- Fixed shaft across a pallet truck's load frame, on which the lift's crank tube turns.
- Datum: the truck's middle.
- Two frame plates, 12.7 mm thick, hold it in reamed 25 mm holes. Their inner faces are 260 mm each way from the middle.
- The crank's two hubs turn on it in composite bushes of 25 mm bore, from 216 to 256 mm out on each side. Each hub has two, an inner and an outer one, each 20 mm long.
- Outside each plate come a 2 mm shim ring and 0.5 mm of play, then an end washer on an M10 screw.
- It goes in from one side, through all bores.
- Load: 37 kN at each side at every full lift, 52 kN at worst.
- Swing: 40° under load, with dust about.
- 60 a year.

The bores fix the diameter, so strength has to come from the steel. Taken from the middle of the outer bush to the middle of the plate, the lever is 20.4 mm. At 52 kN that makes 1.06 kN m and about 690 MPa in a 25 mm shaft; at the daily 37 kN it is about 490 MPa. Mild steel would yield. 42CrMo4, bought quenched and tempered, yields at about 750 MPa. The margin is thin, and an overload test must confirm it.

The shaft is sawn from bright bar to 550.4 mm, which leaves the 0.5 mm of play outside each shim. Its surface is induction hardened against wear in the bushes, and ground to 24.97 mm, a running fit.

Each end has a slim lead-in, 3 mm long and 0.25 mm deep, so that the shaft finds the bushes without scraping them. An M10 thread in each end, in a hole 22 mm deep, takes the washer's screw.

CAD program (OpenSCAD, mm):

```openscad
// Cross shaft.

$fn = 96;

T13 = 12.7;
FORK_W = 170;
FORK_X = 175;
SHIM = 2;
END_PLAY = 0.5;
PIN_PLAY = 0.03;
eps = 0.01;

FORK_OUT = FORK_X + FORK_W / 2;
SHAFT_HALF = FORK_OUT + T13 + SHIM + END_PLAY;
SHAFT_R = (25 - PIN_PLAY) / 2;
SHAFT_LEAD = [0.25, 3];  // the lead-in is ground with the shaft
CROSS_SHAFT_PROFILE = [
    [SHAFT_R - SHAFT_LEAD[0], -SHAFT_HALF],
    [SHAFT_R, SHAFT_LEAD[1] - SHAFT_HALF],
    [SHAFT_R, SHAFT_HALF - SHAFT_LEAD[1]],
    [SHAFT_R - SHAFT_LEAD[0], SHAFT_HALF]
];

HOLE_D = 10;
HOLE_DEPTH = 22;

module shaft() {
    difference() {
        rotate_extrude()
            polygon(concat([[0, -SHAFT_HALF]], CROSS_SHAFT_PROFILE, [[0, SHAFT_HALF]]));

        translate([0, 0, -SHAFT_HALF - eps])
            cylinder(d = HOLE_D, h = HOLE_DEPTH + eps);
        translate([0, 0, SHAFT_HALF - HOLE_DEPTH])
            cylinder(d = HOLE_D, h = HOLE_DEPTH + eps);
    }
}

shaft();
```
